- Joins a meter wire of 1.5 to 6 mm² to a coil lead, at 5 A.
- Datum: centre of the floor of a moulded slot; heights are above that floor.
- The slot is 10.2 wide up to 1.4, then 8.2 wide up to 3.2, and open above. It is 10.3 long, and the part slides in lengthwise.
- A 4.9 mm wide gap in the floor leads to 6.5 mm of free depth below.
- The wire arrives lengthwise at height 3.3.
- A bought M4 x 8 pan head screw, head 3.1 high, clamps it from above; a roof at 16.5 limits the backed-off screw.
- The lead is five twisted 0.63 mm wires, soldered on from below before the part enters the plastic.
- Loads: 1.2 N m on the screw, 80 N pull on the wire.
- 200,000 a year.

At 200,000 a year this is cold headed from brass wire. A pillar 8 x 10 mm stands on a 10 mm wide foot, 1.2 mm high, so the slot holds it down and stops it turning. The pillar cannot enter the slot turned a quarter.

The tunnel is 4.2 x 4 mm, with a flat floor level with the foot's top for the screw to press on. Its mouths are countersunk to 5.4 mm to gather the strands. Foot, screw, full opening and head add up to 1.2 + 8 + 4 + 3.1 = 16.3 mm, which just clears the roof.

The thread has 3.8 mm of brass and runs out into the tunnel, so tap and screw pass freely. At 1.2 N m the clamp force is about 1.2 / (0.2 x 0.004) = 1,500 N. The two 1.9 mm side walls, 38 mm² together, carry it at 40 MPa.

Below, a 4.5 mm stem has a 2.3 mm eye for the lead.

The part in OpenSCAD (millimetres):

```openscad
// Terminal. An oblong pillar on a wider foot: a flat-floored tunnel for the wire, an M4 thread above it and a stem with an eye below.

$fn = 96;

SIDES = [-1, 1];
TERMINAL_W = 8;
TERMINAL_L = 10;
TERMINAL_H = 9;
FOOT_W = 10;
FOOT_H = 1.2;
EDGE_R = 0.5;
TUNNEL_W = 4.2;  // its flat floor, level with the foot, is the screw's anvil
TUNNEL_H = 4;
TUNNEL_R = 0.5;
TUNNEL_MOUTH = 5.4;
TUNNEL_Z = FOOT_H + TUNNEL_H / 2;
STEM_D = 4.5;
STEM_L = 5.6;
EYE_D = 2.3;  // the lead is hooked through this eye and soldered
EYE_Z = -3.5;
THREAD = 4;
eps = 0.01;

module rounded_rectangle(width, length, r) {
    offset(r = r)
        square([width - 2 * r, length - 2 * r], center = true);
}

difference() {
    union() {
        for (size = [[TERMINAL_W, TERMINAL_H], [FOOT_W, FOOT_H]])
            linear_extrude(height = size[1])
                rounded_rectangle(size[0], TERMINAL_L, EDGE_R);
        translate([0, 0, -STEM_L])
            cylinder(d = STEM_D, h = STEM_L + eps);
    }

    // Tunnel and eye
    rotate([90, 0, 0])
        linear_extrude(height = 2 * TERMINAL_L, center = true) {
            translate([0, TUNNEL_Z])
                rounded_rectangle(TUNNEL_W, TUNNEL_H, TUNNEL_R);
            translate([0, EYE_Z])
                circle(d = EYE_D);
        }

    // 90 degree countersinks at the tunnel's mouths
    for (side = SIDES)
        translate([0, side * TERMINAL_L / 2, TUNNEL_Z])
            rotate([-side * 90, 0, 0])
                translate([0, 0, -TUNNEL_MOUTH / 2])
                    cylinder(r1 = 0, r2 = TUNNEL_MOUTH / 2 + eps, h = TUNNEL_MOUTH / 2 + eps);

    // Thread
    translate([0, 0, TUNNEL_Z])
        cylinder(d = THREAD, h = TERMINAL_H - TUNNEL_Z + eps);
}
```
